- Job: keep spray and grit out of a drive housing where the round body of the traction motor passes through the wall.
- The motor body is 63 mm across at the wall.
- The wall has a 64 mm hole, with a seat 72 mm across and 6 mm deep on its outer side.
- When the belt is set, the motor shifts by up to 0.5 mm to either side of centre. The gap must stay closed at both ends of that shift.
- The motor doesn't turn in the seal. Wet grass and mud outside; a little warmth from the motor.
- 80 a year.

The gap between motor and seat is (72 - 63) / 2 = 4.5 mm, and it varies from 4 to 5 mm as the belt is set. A soft ring that is always squeezed follows this; a stiff ring or an O-ring sized for one gap would not.

I cut a plain ring from closed-cell foam sheet, which doesn't soak up water. It is 72 mm outside, to fill the seat, and 60 mm inside, so its wall is 6 mm. The centred motor squeezes that by a quarter. At the widest gap 1 mm of squeeze remains.

The sheet is 6 mm thick, level with the seat's mouth. A laser cuts the ring without a die, which suits 80 a year.

CAD program (build123d, mm):

```python
"""Motor seal. Closed-cell foam, which the motor squeezes by a quarter; it follows the motor when the belt is set."""

from build123d import *

MOTOR_SEAL = (60, 72, 6)


def outline(corners):
    """A sketch through corners (x, y) or (x, y, radius)."""
    with BuildSketch(mode=Mode.PRIVATE) as sketch:
        with BuildLine():
            Polyline(*[c[:2] for c in corners], close=True)
        make_face()
        for x, y, r in (c for c in corners if len(c) == 3):
            fillet(sketch.vertices().sort_by_distance((x, y, 0))[0], r)
    return sketch.sketch


def turned(profile, edge=0, mode=Mode.ADD):
    """Revolves corners (diameter, z) about z; square outside corners get a chamfer of size edge."""
    points = [Vector(d / 2, z) for d, z in profile]
    sense = sum(a.cross(b).Z for a, b in zip(points, points[1:] + points[:1]))
    corners = []
    for a, b, c in zip(points[-1:] + points, points, points[1:] + points[:1]):
        into, out = b - a, c - b
        if edge and b.X and into.cross(out).Z * sense > 0 and abs(into.dot(out)) < 1e-6 and min(into.length, out.length) > 2.2 * edge:
            corners += [b - into.normalized() * edge, b + out.normalized() * edge]
        else:
            corners.append(b)
    revolve(Plane.XZ * outline([(p.X, p.Y) for p in corners]), Axis.Z, mode=mode)


def ring(inner, outer, start, end, edge=0, mode=Mode.ADD):
    turned([(inner, start), (outer, start), (outer, end), (inner, end)], edge, mode)


def make_ring(inner, outer, height, edge=0):
    with BuildPart() as piece:
        ring(inner, outer, 0, height, edge)
    return piece.part


result = make_ring(*MOTOR_SEAL)
```
